Two parallel floor runners of a pallet turntable must be held 470 mm apart, face to face, by a cross member under the slewing ring. The runners reach from 50 to 150 mm above the floor, and a 15 mm plate lies on top of them and of this member. When a full pallet rolls on, the plate presses down with up to 38 kN, spread over the middle 400 mm. Five ways for cables and hoses cross the member at 92 mm above the floor, 40 mm apart about its middle, each in a nylon bush with a 25 mm barrel 50 mm long. The hall is dry and dusty, and 240 are needed a year.

The member works as a short beam that also lets cables through. I take S235 rectangular tube, 50 x 100 x 4, sawn square to 470 mm and welded between the runners. Its 100 mm height matches theirs, so the plate rests on all of them, and its 50 mm width matches the bushes.

With simply supported ends, half the load acts about 135 mm from the support: 19 kN x 135 mm = 2.6 kN m. Over the 25.4 cm³ left at the middle hole that is about 100 MPa, well under the 235 MPa at which S235 yields. The five 25 mm holes go through both walls only 8 mm below mid-height, where bending stress is low. They are drilled in a jig before welding, so that they line up with the cable runs.

The model, in CadQuery:

```python
"""Base tie. It lies along z from one runner's face, y up; its axis, y = 0, is 100 mm above the floor."""

import cadquery as cq

BASE_TUBE = (50, 100, 4)
BASE_Z = 50
BASE_HALF = 260
CABLE_HOLE = 25
CABLE_WAYS = (-80, -40, 0, 40, 80)
CABLE_Z = 92


def box_section(size, length):
    """A cold-formed hollow section: width, height, wall."""
    w, h, wall = size
    bore = (
        cq.Workplane("XY")
        .rect(w - 2 * wall, h - 2 * wall)
        .extrude(length)
        .edges("|Z")
        .fillet(wall)
    )
    return cq.Workplane("XY").rect(w, h).extrude(length).edges("|Z").fillet(2 * wall).cut(bore)


tube = box_section(BASE_TUBE, 2 * BASE_HALF - BASE_TUBE[0])
cable_holes = (
    cq.Workplane("YZ", origin=(0, CABLE_Z - BASE_Z - BASE_TUBE[1] / 2, BASE_HALF - BASE_TUBE[0] / 2))
    .pushPoints([(0, x) for x in CABLE_WAYS])
    .circle(CABLE_HOLE / 2)
    .extrude(BASE_TUBE[0], both=True)
)

result = tube.cut(cable_holes)
```
